Design the lever of a pneumatic clamp, which a piston rod lifts at the tail so that the nose presses a casting down. From the rod pin as datum, with the lever level: a second 8 mm pin lies 29.5 mm forward at the same height, and the clamping point 70 mm forward. At the rod pin, also 8 mm, the rod is a tongue 9.8 mm thick and 19 mm wide, ending 11.5 mm above the pin; its round shoulder begins 15 mm below. Two flat links hold the second pin, one on each side, with their inner faces 22.2 mm apart. The rod pushes up with 3.1 kN and the casting with 2.3 kN. The lever swings from 68° above level to 6° below, in coolant, and 2,000 are made yearly.

Square bar of 22 mm fills the space between the links with 0.1 mm a side and needs no milling on its long faces. The bar is C45, sawn to 85 mm, milled, reamed and nickel plated. The greatest moment is at the second pin, 3,117 N × 29.5 mm = 92 N·m, which bends the section with its 8 mm hole to about 55 MPa.

A 10 mm slot takes the tongue. It runs 15.5 mm forward of the rod pin, enough for the tongue's corners to turn, and leaves 10 mm of solid steel before the second hole. The tail ends 9 mm behind the pin, so its corners sweep 14.2 mm and pass above the rod's shoulder. The nose runs 6 mm past the clamping point. Long edges are chamfered 0.8 mm and the slot's mouth 0.3 mm, to guide it over the tongue.

The part in FreeCAD (millimetres):

```python
"""Arm 63."""

import FreeCAD as App
import Part
from FreeCAD import Vector

# Piston and rod
slot = 10
# Lever
arm_square = 22
arm_length = 85
reach = 76  # rod pin to tip
arm_chamfer = 0.8
slot_end = 15.5  # from the rod pin
lever = 29.5  # rod pin to fulcrum
pin_d = 8
LEAD = 0.3

tail = arm_length - reach


def make_arm():
    """The rod pin is at the origin, and the nose points along +y."""
    half = arm_square / 2
    arm = Part.makeBox(arm_square, arm_length, arm_square, Vector(-half, -tail, -half))
    tip = [e for e in arm.Edges
           if abs(e.CenterOfMass.y - reach) < 0.001 and abs(e.CenterOfMass.x) < 0.001]
    arm = arm.makeChamfer(arm_chamfer, tip)
    sides = [e for e in arm.Edges if abs(abs(e.CenterOfMass.x) - half) < 0.001]
    arm = arm.makeChamfer(arm_chamfer, sides)

    arm = arm.cut(Part.makeBox(slot, arm_length, arm_square,
                               Vector(-slot / 2, slot_end - arm_length, -half)))
    slot_mouth = [e for e in arm.Edges
                  if abs(e.CenterOfMass.y + tail) < 0.001
                  and abs(abs(e.CenterOfMass.x) - slot / 2) < 0.001]
    arm = arm.makeChamfer(LEAD, slot_mouth)

    for y in (0, lever):
        arm = arm.cut(Part.makeCylinder(pin_d / 2, arm_square + 2,
                                        Vector(-half - 1, y, 0), Vector(1, 0, 0)))
    mouths = [e for e in arm.Edges
              if isinstance(e.Curve, Part.Circle) and abs(e.Curve.Center.x) > slot / 2 + LEAD]
    return arm.makeChamfer(LEAD, mouths)


result = make_arm()
Part.show(result)
```
